The front frame of a folding rack-console screen holds the display and ties the lid's handle to its hinges. Datum: centre plane (x), hinge axis (y, up the lid), z toward the viewer; its face is z=9.

The display, 430.4 x 254.6 x 10, is centred at y=189, front at z=4, with M3 side holes at y=189 and 313, z=0, behind 0.5 spacers; its picture is 409.8 x 230.4. A 426 x 247 x 2 glass is taped in front. The rear shell's inner faces are x=±217, z=-9.

Hinge arms take M3 at x=±215.6, y=35, z=0, and fill the lid's bottom corners outside x=±204. A key strip needs 111 x 22 at x=-24, y=39. Two moulded handle halves clamp the top: 437 wide from y=340, bowed to 367 at the ends and 393 midway, screwed at x/y 0/386, ±83.5/380, ±209/355. Lock bolts, 5 thick, cross both sides at y=326, z=0. Leads enter over a tongue, x=-139.5 to -81.5, down to y=-7. Nine M3 posts are welded on behind the face: four, 6.5 long, for circuit boards at x/y -188/30.5, -102/52.5, -87.5/39, 39.5/39; five, 17 long, for the rear shell's screws at ±140/335, -170/22, 60/22, 170/22. Lid: 4.2 kg; 3,000 yearly.

Pulling the handle loads the frame across its whole height, so I make face, handle root and side flanges from one sheet of 1 mm DC01. The bowed top runs on into the handle and is clamped there by five screws.

The window is 413 x 234 mm, 1.6 mm or more clear of the picture on each side. The glass overlaps it by 6.5 mm, room for a 5 mm tape that also keeps dust out.

Width is settled by the display. Half of 430.4 plus a 0.5 mm spacer puts the flanges' inner faces at 215.7 mm, so their outer faces are at 216.7 and leave 0.3 mm to the shell. The display's four side screws pass through these flanges, and so do the hinges'.

The side flanges are notched 8 mm wide for the bolts. The bottom flange stops short of the hinge arms and parts for the flat cable tongue, with bend reliefs beside it. Laser cutting, folding and stud welding come first, then powder, so that no weld marks the finish.

The model, in FreeCAD:

```python
"""Bezel. Its arched top is clamped between the handle and its cover."""

import math

import FreeCAD as App
import Part
from FreeCAD import Vector

X, Y, Z = Vector(1, 0, 0), Vector(0, 1, 0), Vector(0, 0, 1)
SIDES = (-1, 1)
T = 1.0
GAP = 0.3  # a side between nested shells, for their powder and the brake's scatter
CLEAR = 3.4
LEDGE_Z = 23
FRONT_W, ARCH_RISE = 437, 26  # the handle's width, and the rise of its bow
ARCH_R = (FRONT_W**2 / 4 + ARCH_RISE**2) / (2 * ARCH_RISE)
HINGE_Z = 32
NOTCH = (-142, -79)
LID_X, LID_Y0, LID_Y1, FACE, BACK = 218, 17, 340, HINGE_Z - LEDGE_Z, -10
BEZEL_X = LID_X - T - GAP
TONGUE, TONGUE_Y = (NOTCH[0] + 2.5, NOTCH[1] - 2.5), -7
SCREEN = (413, 234)
SCREEN_Y = 189
SIDE_SCREW_YS, LEAF_HOLES = (35, SCREEN_Y, 313), [(208, 27), (208, 44)]
MENU = (111, 22)
MENU_AT = (-24, 39)
HANDLE_END = 27
HANDLE_HOLES = [(0, 46), *((s * x, y) for s in SIDES for x, y in ((83.5, 40), (209, 15)))]
BOLT_Y = 326


def block(xs, ys, zs):
    """A box between two values on each axis."""
    size = [abs(b - a) for a, b in (xs, ys, zs)]
    return Part.makeBox(*size, Vector(min(xs), min(ys), min(zs)))


def round_corners(plate, r):
    """Fillet the upright edges of a flat plate."""
    return plate.makeFillet(r, [e for e in plate.Edges if e.BoundBox.ZLength > T / 2])


def flange(start, end, out, up, height, t=T):
    """A square bend and its leg. Its outside corner runs from start to end; the sheet comes in along out and leaves along up."""
    start, end = Vector(*start), Vector(*end)
    k = math.sqrt(0.5)

    def at(a, b):
        return start + out * a + up * b

    outside = Part.Arc(at(-2 * t, 0), at(-2 * t + 2 * t * k, 2 * t - 2 * t * k), at(0, 2 * t))
    leg = Part.makePolygon([at(0, 2 * t), at(0, height), at(-t, height), at(-t, 2 * t)])
    inside = Part.Arc(at(-t, 2 * t), at(-2 * t + t * k, 2 * t - t * k), at(-2 * t, t))
    edge = Part.makeLine(at(-2 * t, t), at(-2 * t, 0))
    profile = Part.Wire([outside.toShape(), *leg.Edges, inside.toShape(), edge])
    return Part.Face(profile).extrude(end - start)


def arch(end, inset, r):
    """The bowed outline of the handle: its straight edge on y = 0, so deep at its ends."""
    x = FRONT_W / 2 - inset
    middle = end + ARCH_RISE - ARCH_R
    corner = middle + math.sqrt((ARCH_R - inset) ** 2 - x**2)
    left, right = Vector(-x, corner, 0), Vector(x, corner, 0)
    straight = Part.makePolygon([left, Vector(-x, inset, 0), Vector(x, inset, 0), right])
    bow = Part.Arc(right, Vector(0, end + ARCH_RISE - inset, 0), left).toShape()
    return round_corners(Part.Face(Part.Wire([*straight.Edges, bow])).extrude(Z * T), r)


def window(size, at, r):
    """A cutter for a round-cornered opening in the face."""
    (w, h), (x, y) = size, at
    return round_corners(Part.makeBox(w, h, T, Vector(x - w / 2, y - h / 2, FACE - T)), r)


half, y0 = BEZEL_X - 2 * T, LID_Y0 + 2 * T
sheet = (FACE - T, FACE)
bezel = block((-half, half), (y0, LID_Y1 + 1), sheet).multiFuse([
    arch(HANDLE_END, 0.3, 2).translated(Vector(0, LID_Y1, FACE - T)),
    block(TONGUE, (TONGUE_Y, y0), sheet),
])
for x in (TONGUE[0] - 1, TONGUE[1] + 1):
    bezel = bezel.cut(block((x - 1, x + 1), (y0 - 1, y0 + 1), sheet))  # bend reliefs
bezel = bezel.cut(window(SCREEN, (0, SCREEN_Y), 0.6)).cut(window(MENU, MENU_AT, 1))

foot = LEAF_HOLES[0][0] - 5  # the hinges' leaves come in beside the bottom flanges
for x0, x1 in ((-foot, TONGUE[0] - 2), (TONGUE[1] + 2, foot)):
    bezel = bezel.fuse(flange((x0, LID_Y0, FACE), (x1, LID_Y0, FACE), Y * -1, Z * -1, FACE - BACK - T - 0.3))
for s in SIDES:
    bezel = bezel.fuse(
        flange((s * BEZEL_X, y0, FACE), (s * BEZEL_X, LID_Y1 - 2, FACE), X * s, Z * -1, FACE - BACK - 2.5)
    ).cut(block((s * half, s * LID_X), (BOLT_Y - 4, BOLT_Y + 4), (BACK, 4)))

for y in SIDE_SCREW_YS:
    bezel = bezel.cut(Part.makeCylinder(CLEAR / 2, 2 * LID_X, Vector(-LID_X, y, 0), X))
for x, y in HANDLE_HOLES:
    bezel = bezel.cut(Part.makeCylinder(CLEAR / 2, T, Vector(x, LID_Y1 + y, FACE - T)))

result = bezel.removeSplitter()
Part.show(result)
```
